Upper frame of a portable marking machine: it carries the X slide and stands on two legs. 600 a year.
- Datum: top of the deck, mid-width; x right, y back, z up.
- Legs: 232 mm across outside once clamped. As bent they lean 0.5 degrees inward, so that the cheeks pass over them with 0.8 mm a side; the screws spring them out. M4 clamp screws at y = -16.5 and 8.5, z = -90 and -120. The head must set 17 mm up and 3.5 mm down.
- Underneath: X rail at y = 4.5, M4 at x = -93, -33, 27, 87; end stops, M4, at x = -109 and 89, y = 16.5.
- Size 17 motor on top at (90, 31.5). M8 idler stud at (-101, 31.5), adjustable by 1 mm outward and 3 mm inward.
- A 42.3 mm square motor travels in front, its rear at y = -13.4.
- A key must reach (47, 50) below.
- Valve: M3 at x = -12.5 and 8.5, y = 61.5. Home switch: M3 at (-109.6, -0.7) and (-92.4, 16.7).
- Magnet leads, 5 mm, pass down at (±107, 61) and are tied to the cheeks at y = 22.5, z = -73.5. The 6 mm air tube is tied to the right cheek at y = -30.5, z = -31. The ties are 2.5 mm wide.
- Clamp for the travelling motor's leads: M3 at (20, 9.5).
- Rear tie, 232 x 20 x 3 mm: welded between the cheeks, flush with their rear edges at y = 68, from z = -69 to -49.
- Handles: M4 at y = -29 and 61, z = -14; 160 N lift on either.
- Marking pushes up with 124 N.

One upturned U carries everything: a deck for the drive and two cheeks that slide over the legs. It is 3 mm S235, laser-cut, bent, welded to the rear tie and then zinc plated, 238 mm wide outside.

The deck starts at y = -6, which leaves 7 mm to the travelling motor. The cheeks run on to y = -36 beside it, so they can take the front handle screws. A 3 mm relief separates each bend from that flat part.

Each cheek has two upright slots, 4.5 wide and 54.5 long. One slot serves both screws of a column, and its ends limit the setting to 17 up and 3.5 down.

Alone, the deck would bend about 0.9 mm under 124 N. The steel rail screwed along it gives the stiffness, so thicker sheet isn't needed.

Rail, stops, valve and handles screw into threads in the sheet. The threaded holes at x = -109 and -109.6 end 2 mm from the bend, which would pull them out of round, so they are drilled and tapped after bending, not laser-cut. The idler stud has a slot, and a 14 mm hole lets the key through.

The part in OpenSCAD (millimetres):

```openscad
// Bridge. Origin on top of the deck.

$fn = 96;
eps = 0.01;

SHEET = 3;
BEND_R = 3;
CORNER_R = 1.5;
CLEAR_3 = 3.4;
CLEAR_4 = 4.5;
CLEAR_8 = 8.5;
BASE_W = 232;
LEG_Y = -4;
LEG_PITCH = 25;
LEG_ROWS = [67, 97];
LEG_YS = [LEG_Y - LEG_PITCH / 2, LEG_Y + LEG_PITCH / 2];
LEG_DOWN = 3.5;  // travel in the cheeks' slots; the lowest stop leaves a tip gap of 3
LEG_UP = 17;
BRIDGE_W = BASE_W + 2 * SHEET;
DECK_Z = 187;
DECK_FRONT = -6;
DECK_REAR = 68;
CHEEK_FRONT = -36;
CHEEK_STEP = 28;
CHEEK_Z = 118;
CHEEK_FOOT = 44;
GROMMET_X = 107;
GROMMET_Y = 61;
GROMMET_HOLE = 8;
KEY_HOLE_X = 47;  // over the Y idler's stud, for its key; it lies clear of the valve's elbow
KEY_HOLE_D = 14;
RAIL_PITCH = 60;
BLOCK_L = 57;
X_RAIL_Y = 4.5;
X_RAIL_HOLES = [for (k = [0:3]) -93 + k * RAIL_PITCH];
STOP_D = 7;
STOP_SIDE = 12;
X_MIN = -52;
X_MAX = 82;
MOTOR_PITCH = 31;
MOTOR_PILOT = 22;
BELT_SIDE = 27;
X_MOTOR_X = 90;
X_IDLER_X = -101;
X_BELT_Y = X_RAIL_Y + BELT_SIDE;
Y_MOTOR_Y = -34.5;
Y_IDLER_Y = 50;
IDLER_ADJUST = 4;
X_BLOCK_X = -25;
X_STOPS = [X_MIN + X_BLOCK_X - (BLOCK_L + STOP_D) / 2, X_MAX + X_BLOCK_X + (BLOCK_L + STOP_D) / 2];
SWITCH_HOLES = [[11.1, -5.15], [-11.1, 5.15]];
SWITCH_AT = [-101, 8];
SWITCH_TURN = -110;
HANDLE_Y = 16;
HANDLE_Z = 173;
HANDLE_PITCH = 90;
HANDLE_YS = [HANDLE_Y - HANDLE_PITCH / 2, HANDLE_Y + HANDLE_PITCH / 2];
VALVE_AT = [-2, 54];
VALVE_PITCH = 21;
VALVE_HOLE_Y = 7.5;
STRAP_HOLE = 4;
STRAP_INSET = 5.5;
MAGNET_STRAP_Z = 113.5;
TUBE_STRAP_Z = 156;
CLAMP_ARM = 8;
LOOP_R = 18;
DECK_CLAMP = [20, Y_MOTOR_Y + 2 * LOOP_R + CLAMP_ARM];

half = BRIDGE_W / 2;
knee = CHEEK_Z - DECK_Z;
foot = CHEEK_FOOT - DECK_Z;
bend = -(SHEET + BEND_R);
relief = DECK_FRONT - SHEET;
slot_top = LEG_ROWS[1] + LEG_DOWN + 2 - DECK_Z;
slot_foot = LEG_ROWS[0] - LEG_UP - 2 - DECK_Z;

// A slot along x; the pitch is between the centres of its ends.
module slot(pitch, d) {
    hull()
        for (side = [-1, 1])
            translate([side * pitch / 2, 0])
                circle(d = d);
}

// A block with its two upper corners rounded.
module arch(half_w, bottom, top, r) {
    hull() {
        for (side = [-1, 1])
            translate([side * (half_w - r), top - r])
                circle(r);
        translate([-half_w, bottom])
            square([2 * half_w, top - r - bottom]);
    }
}

// The section of the bent sheet.
module bent_section() {
    difference() {
        arch(half, knee / 2, 0, BEND_R + SHEET);
        arch(half - SHEET, knee / 2 - 1, -SHEET, BEND_R);
    }
}

module cheek() {
    difference() {
        offset(r = CORNER_R) offset(delta = -CORNER_R)
            offset(r = -CORNER_R) offset(delta = CORNER_R)
                polygon([
                    [CHEEK_FRONT, foot], [CHEEK_STEP, foot], [CHEEK_STEP, knee],
                    [DECK_REAR, knee], [DECK_REAR, 0], [CHEEK_FRONT, 0]
                ]);
        // room for the deck and its bend
        translate([relief, bend])
            square([DECK_REAR - relief + 1, 1 - bend]);
        // bend relief
        translate([(relief + DECK_FRONT) / 2, bend])
            rotate(90) slot(SHEET, SHEET);
        for (y = LEG_YS)
            translate([y, (slot_top + slot_foot) / 2])
                rotate(90) slot(slot_top - slot_foot - CLEAR_4, CLEAR_4);
        translate([CHEEK_STEP - STRAP_INSET, MAGNET_STRAP_Z - DECK_Z])
            circle(d = STRAP_HOLE);
    }
}

// Tapped holes in the deck.
module deck_threads() {
    for (x = X_RAIL_HOLES)
        translate([x, X_RAIL_Y]) circle(d = 4);
    for (x = X_STOPS)
        translate([x, X_RAIL_Y + STOP_SIDE]) circle(d = 4);
    translate(SWITCH_AT)
        rotate(SWITCH_TURN)
            for (hole = SWITCH_HOLES)
                translate(hole) circle(d = 3);
    for (side = [-1, 1])
        translate([VALVE_AT[0] + side * VALVE_PITCH / 2, VALVE_AT[1] + VALVE_HOLE_Y])
            circle(d = 3);
    translate(DECK_CLAMP) circle(d = 3);
}

module deck_holes() {
    translate([X_MOTOR_X, X_BELT_Y]) {  // NEMA 17
        circle(MOTOR_PILOT / 2 + 0.25);
        for (x = [-1, 1], y = [-1, 1])
            translate([x, y] * MOTOR_PITCH / 2)
                circle(d = CLEAR_3);
    }
    translate([X_IDLER_X + IDLER_ADJUST / 2 - 1, X_BELT_Y])
        slot(IDLER_ADJUST, CLEAR_8);
    for (side = [-1, 1])
        translate([side * GROMMET_X, GROMMET_Y])
            circle(d = GROMMET_HOLE);
    translate([KEY_HOLE_X, Y_IDLER_Y])
        circle(d = KEY_HOLE_D);
    deck_threads();
}

difference() {
    union() {
        translate([0, DECK_REAR, 0])
            rotate([90, 0, 0])
                linear_extrude(DECK_REAR - DECK_FRONT)
                    bent_section();
        for (x = [half - SHEET, -half])
            translate([x, 0, 0])
                rotate([90, 0, 90])
                    linear_extrude(SHEET)
                        cheek();
    }
    // for the air tube's tie
    translate([0, CHEEK_FRONT + STRAP_INSET, TUBE_STRAP_Z - DECK_Z])
        rotate([90, 0, 90])
            cylinder(h = half + eps, d = STRAP_HOLE);
    // M4 for the handles
    for (y = HANDLE_YS)
        translate([0, y, HANDLE_Z - DECK_Z])
            rotate([90, 0, 90])
                cylinder(h = BRIDGE_W + 2 * eps, d = 4, center = true);
    translate([0, 0, -SHEET - eps])
        linear_extrude(SHEET + 2 * eps)
            deck_holes();
}
```
